The driven gear that turns the outermost of three nested shafts in a robot's forearm. Datum: its rear face, with distances forward.

- Driving pinion: module 2, 26 teeth, 20° pressure angle, 100 mm centre distance, teeth from −1 to 19 mm.
- Shaft: a 45 mm tube with an 8 × 7 mm key. It starts at 14 mm and runs forward. This part is pressed on from the rear, against a step where the tube thickens to 46 mm, at 72 mm.
- Support: a 60 × 85 × 13 ball bearing in the forearm, from 48 to 61 mm.
- The next gear's 45 mm hub runs inside this part's rear, in a 45 × 68 × 12 bearing that this part has to hold.
- It is fitted through a 157 mm bore.
- Up to 51 N m at 1,160 rpm, in grease, reversing all day.
- 3,000 a year.

With 26 teeth on the pinion, a 100 mm centre distance at module 2 leaves 74 teeth here. The tip circle is 152 mm, which passes the 157 mm bore. The tooth force is 51 / 0.074 = 690 N. Over 18 mm of face that bends the teeth with some 45 MPa, so wear decides: 16MnCr5, hobbed, case-hardened and ground on the flanks.

Gear, hub and both bearing seats are one piece, which keeps them concentric. A 66 mm hub runs to 48 mm and forms the shoulder for the forearm's bearing. From there a 60 mm journal goes on to 72 mm. The keyway leaves 3.9 mm of wall under that journal.

The hub's front end seats on the shaft's step, which is only 0.5 mm high. The 0.5 mm chamfer that the other edges have would take all of it, so the bore's front edge has one of 0.2 mm, which leaves a flat seat 0.3 mm wide. The shaft's designer is asked to keep the corner at the foot of the step within a 0.2 mm radius, or it would hold the hub off.

The rear face has a 68 mm recess, 12 mm deep, for the inner gear's bearing. A 64 mm relief behind it backs the outer ring only, so the inner ring turns free.

The part in build123d (millimetres):

```python
"""J4 wheel."""

import functools
import math
from typing import NamedTuple
from build123d import *

CENTRE = [(0, 0)]
UP = (Align.CENTER, Align.CENTER, Align.MIN)


def polar(r, angle):
    return r * math.cos(math.radians(angle)), r * math.sin(math.radians(angle))


class Bearing(NamedTuple):
    name: str
    bore: float
    d: float
    width: float

    @property
    def journal(self):
        return self.bore + JOURNAL_FIT

    @property
    def housing(self):
        return self.d - HOUSING_FIT

    @property
    def on_hub(self):
        return self.bore + HUB_JOURNAL_FIT

    @property
    def in_gear(self):
        return self.d - JOURNAL_FIT


class Spur(NamedTuple):
    """A spur gear with teeth from z = 0 to width, then hub steps (diameter, end), and at z = 0 a bearing recess or a sink (diameter, depth)."""
    module: float
    teeth: int
    width: float
    bore: float
    hub: tuple = ()
    recess: Bearing = None
    sink: tuple = ()

    @property
    def length(self):
        return self.hub[-1][1] if self.hub else self.width


SMALL_KEY = (5, 5, 16, 3)
SHORT_KEY = (8, 7, 20, 4)
KEY_PLAY = 0.3
JOURNAL_FIT, HOUSING_FIT = 0.012, 0.004  # a bearing's turning ring, k5 or N6, and its standing ring, K6
HUB_JOURNAL_FIT = 0.008  # with the hub's swelling and the outer fit it takes 0.021 of the clearance, which is 0.023 at least in these bearings
BACKLASH = 0.04  # as a part of the module; the flanks are ground after hardening
SEAT_EDGE = 0.2  # the chamfer on the bore's front edge: the shaft's step is 0.5 high, and the hub seats on what is left
BALL_6909 = Bearing("6909", 45, 68, 12)
BALL_6912 = Bearing("6912", 60, 85, 13)
J4_WHEEL = Spur(2, 74, 18, 45, ((66, 48), (BALL_6912.on_hub, 72)), BALL_6909)


def outline(corners, mode=Mode.ADD):
    """Adds a polygon of corners (u, v) or (u, v, radius) to the open sketch."""
    with BuildSketch() as shape:
        points = [c[:2] for c in corners]
        turning = sum(a[0] * b[1] - a[1] * b[0] for a, b in zip(points, points[1:] + points[:1]))
        Polygon(*(points if turning > 0 else points[::-1]), align=None)
        for corner in corners:
            if len(corner) > 2:
                fillet(shape.vertices().sort_by_distance(corner[:2])[0], corner[2])
    add(shape.sketch, mode=mode)


def sketch(corners=None, discs=()):
    """A polygon joined with discs (middle, diameter)."""
    with BuildSketch() as shape:
        if corners:
            outline(corners)
        for middle, d in discs:
            with Locations(middle):
                Circle(d / 2)
    return shape.sketch


def turned(profile, plane=Plane.XY, mode=Mode.ADD, arc=360):
    """Revolves corners (radius, height) about the plane's normal."""
    revolve(Plane(plane.origin, plane.x_dir, -plane.y_dir) * sketch(profile), Axis(plane.origin, plane.z_dir), arc, mode=mode)


def rod(d, start, end, plane=Plane.XY, points=CENTRE, mode=Mode.ADD):
    """Cylinders along the plane's normal."""
    with Locations(plane.offset(min(start, end))), Locations(*points):
        Cylinder(d / 2, abs(end - start), align=UP, mode=mode)


def stepped(start, steps):
    """The corners of a row of diameters (d, end) that begins at start."""
    starts = [start] + [end for _, end in steps]
    return [corner for (d, end), z in zip(steps, starts) for corner in ((d / 2, z), (d / 2, end))]


def broken(profile, edge=0.5):
    """A section, given anticlockwise, with a chamfer on each square outer corner."""
    out = []
    for before, corner, after in zip(profile[-1:] + profile, profile, profile[1:] + profile[:1]):
        a, b = Vector(corner) - Vector(before), Vector(after) - Vector(corner)
        square = corner[0] and a.normalized().cross(b.normalized()).Z > 0.99 and min(a.length, b.length) > 2 * edge
        out += [tuple(Vector(corner) + way.normalized() * edge)[:2] for way in (-a, b)] if square else [corner]
    return out


def flank(module, teeth, count=5):
    """Radius and half the tooth's angle, from the root to the tip of a 20 degree involute."""
    pitch = module * teeth / 2
    base, root, tip = pitch * math.cos(math.radians(20)), pitch - 1.25 * module, pitch + module
    involute = lambda r: math.tan(math.acos(base / r)) - math.acos(base / r)
    half = (math.pi - BACKLASH) * module / 4 / pitch + involute(pitch)
    start = max(base, root)
    points = [(r, math.degrees(half - involute(r))) for r in (start + (tip - start) * (k / (count - 1)) ** 1.4 for k in range(count))]
    return [(root, points[0][1])] * (root < start) + points


@functools.cache
def toothed(module, teeth):
    """The outline of a spur gear, with a tooth on +x."""
    points, step = flank(module, teeth), 360 / teeth
    rising, falling = [polar(r, -a) for r, a in points], [polar(r, a) for r, a in points[::-1]]
    with BuildLine() as tooth:
        for corners in (rising[-5:], falling[:5]):
            ThreePointArc(*corners[::2])
        Line(rising[-1], falling[0])
        Polyline(*falling[4:], *(polar(r, step - a) for r, a in points[:-4]))
    return Face(Wire([edge.rotate(Axis.Z, k * step) for k in range(teeth) for edge in tooth.edges()]))


def key_for(bore):
    return SMALL_KEY if bore < 20 else SHORT_KEY


def keyway_reach(bore):
    _, height, _, depth = key_for(bore)
    return bore / 2 + height - depth + KEY_PLAY


def keyed_bore(bore, start, end, lead=0):
    """A bore with a keyway on +x, and a lead-in at its end."""
    rod(bore, start, end, mode=Mode.SUBTRACT)
    if lead:
        turned([(0, end - lead), (bore / 2, end - lead), (bore / 2 + lead, end), (0, end)], mode=Mode.SUBTRACT)
    with Locations((0, 0, start)):
        Box(keyway_reach(bore), key_for(bore)[0], end - start, align=(Align.MIN, Align.CENTER, Align.MIN), mode=Mode.SUBTRACT)


def spur_section(gear):
    """The turned blank."""
    seat = gear.recess
    mouth = [(seat.in_gear, seat.width), (seat.d - 4, seat.width + 0.5)] if seat else [gear.sink] if gear.sink else []
    inside = stepped(0, [*mouth, (gear.bore, gear.length)])
    inside[-1:] = [(gear.bore / 2, gear.length - SEAT_EDGE), (gear.bore / 2 + SEAT_EDGE, gear.length)]
    return broken(stepped(0, [(gear.module * (gear.teeth + 2), gear.width), *gear.hub]) + inside[::-1])


gear = J4_WHEEL
keyed = True

with BuildPart() as wheel:
    turned(spur_section(gear))
    with BuildSketch():
        Circle(gear.module * (gear.teeth + 4) / 2)
        add(scale(toothed(gear.module, gear.teeth), 1, mode=Mode.PRIVATE), mode=Mode.SUBTRACT)
    extrude(amount=gear.width, mode=Mode.SUBTRACT)
    if keyed:
        keyed_bore(gear.bore, 0, gear.length)

result = wheel.part
```
